Close the front, underside and rear of a tracked robot's hull against water and grit. Twelve a year. Widths are from the centreline, heights from the floor, lengths from the side walls' front ends.

- Side walls: 449 mm long, 38.5 to 237 mm high, outer faces 270 mm apart, lower corners rounded to suit. Each has eight M3 threads underneath, at ±130.5 mm, from 14.5 mm on at 60 mm pitch.
- A battery 210 × 50 mm slides out forward, underside at 168 mm.
- Battery door: M4 screws at ±122/210 mm, needing threads here, and at ±42/228 mm, into a bar behind.
- Two backing plates inside the front have M3 threads at ±81 and ±111/135 mm for hinges, and at ±122/94 and ±42/74 mm.
- Rear: 16 mm fittings at −42, 0 and 42 mm, a 12 mm one at 80 mm, all 206 mm high.

Keep 30 mm off the floor. At worst all 490 N rests on a step's edge across the underside.

The lower edges at front and rear meet puddles first, so I want no seam there. One sheet of 5052-H32, 2.5 mm thick, is laser-cut and bent twice into a U, 454 mm long and 270 mm wide. The inside radius is one thickness, which this alloy bends without cracking.

The underside lies 36 mm above the floor. A step's edge reaches from wall to wall, so the walls take the 490 N and the sheet only has to spread it. The sixteen belly screws are countersunk: an M3 head needs 1.7 of the 2.5 mm, and nothing catches on a nosing.

The battery opening is 212 × 51.5 mm, 1 mm wider than the pack on each side, with its sill 0.5 mm below the pack. The sheet is too thin for good M4 threads, so the two outer door screws get 5.4 mm holes for clinch nuts. All holes are cut in the flat; only the countersinks are added.

The model, in FreeCAD:

```python
"""Hull tub. Front panel, belly and rear panel in one bent sheet.

It faces -y. y = 0 is the front panel's outer face, 2.5 ahead of the side walls' front ends; z = 0 is the floor, and +x lies to the right as seen from the front.
"""

import FreeCAD as App
import Part
from FreeCAD import Vector

CLEAR = {3: 3.4, 4: 4.5, 5: 5.5, 6: 6.6}  # ISO 273 medium
SINK = 2.24  # ISO 10642 head, times the thread
CLINCH_HOLE = {3: 4.2, 4: 5.4}  # self-clinching nuts and standoffs
FRONT_Y = 62
WHEELBASE = 330
HULL_L = 2 * FRONT_Y + WHEELBASE
HULL_W, HULL_LOW, HULL_TOP, TUB_T, WALL_T = 270, 36, 237, 2.5, 8
WALL_OUT = HULL_W / 2
WALL_IN = WALL_OUT - WALL_T
BELLY_SCREW_X, BELLY_SCREW_Y = WALL_IN + 3.5, [HULL_L / 2 + y for y in range(-210, 211, 60)]
HATCH_W = 212
HATCH_LOW = 167.5
HATCH_TOP = 219
THUMB_SIDE, THUMB_TOP = (122, 210), (42, 228)
HINGE_X = 96
HINGE_Z = 147
HINGE_HOLE = (15, 12)
PANEL_SCREWS = [(side * x, z) for side in (-1, 1) for x, z in ((122, 94), (42, 74))]
REAR_Z = 206
REAR_FITTINGS = {"switch": (-42, 16.2), "camera": (0, 16.2), "charge": (42, 16.2), "vent": (80, 12.2)}  # x and hole


def trough(width, y0, y1, z0, z1, radius):
    """A block across the hull, with its two lower edges along x rounded."""
    block = Part.makeBox(width, y1 - y0, z1 - z0, Vector(-width / 2, y0, z0))
    edges = [e for e in block.Edges if abs(e.CenterOfMass.x) < 1e-6 and abs(e.CenterOfMass.z - z0) < 1e-6]
    return block.makeFillet(radius, edges)


def bored(places, d, depth):
    return [Part.makeCylinder(d / 2, depth, point, way) for point, way in places]


def sunk(places, d, depth):
    heads = [Part.makeCone(SINK * d / 2, 0, SINK * d / 2, point, way) for point, way in places]
    return bored(places, CLEAR[d], depth) + heads


def front(x, z):
    """A place on the front panel's outer face, and the way into the sheet."""
    return Vector(x, 0, z), Vector(0, 1, 0)


def rear(x, z):
    return Vector(x, HULL_L, z), Vector(0, -1, 0)


def belly(x, y):
    return Vector(x, y, HULL_LOW), Vector(0, 0, 1)


def both(*points):
    return [(side * x, y) for side in (-1, 1) for x, y in points]


HINGE_SCREWS = [(x + dx, HINGE_Z + HINGE_HOLE[1]) for x in (-HINGE_X, HINGE_X) for dx in (-HINGE_HOLE[0], HINGE_HOLE[0])]
PAD_SCREWS = [(x, HINGE_Z - HINGE_HOLE[1]) for x, _ in HINGE_SCREWS]
BELLY_SCREWS = [belly(*p) for p in both(*[(BELLY_SCREW_X, y) for y in BELLY_SCREW_Y])]

# bent with an inside radius of one thickness
outside = trough(HULL_W, 0, HULL_L, HULL_LOW, HULL_TOP, 2 * TUB_T)
inside = trough(HULL_W + 2, TUB_T, HULL_L - TUB_T, HULL_LOW + TUB_T, HULL_TOP + 1, TUB_T)
part = outside.cut(inside)

hatch = Part.makeBox(HATCH_W, TUB_T, HATCH_TOP - HATCH_LOW, Vector(-HATCH_W / 2, 0, HATCH_LOW))
hatch = hatch.makeFillet(2, [e for e in hatch.Edges if abs(e.Length - TUB_T) < 1e-6])
part = part.cut(hatch)

holes = []
for points, d in ((both(THUMB_SIDE), CLINCH_HOLE[4]), (both(THUMB_TOP), CLEAR[4]), (PAD_SCREWS, CLEAR[3])):
    holes += bored([front(*p) for p in points], d, TUB_T)
holes += sunk([front(*p) for p in PANEL_SCREWS] + BELLY_SCREWS, 3, TUB_T)
for x, d in REAR_FITTINGS.values():
    holes += bored([rear(x, REAR_Z)], d, TUB_T)

result = part.cut(holes).removeSplitter()
Part.show(result)
```
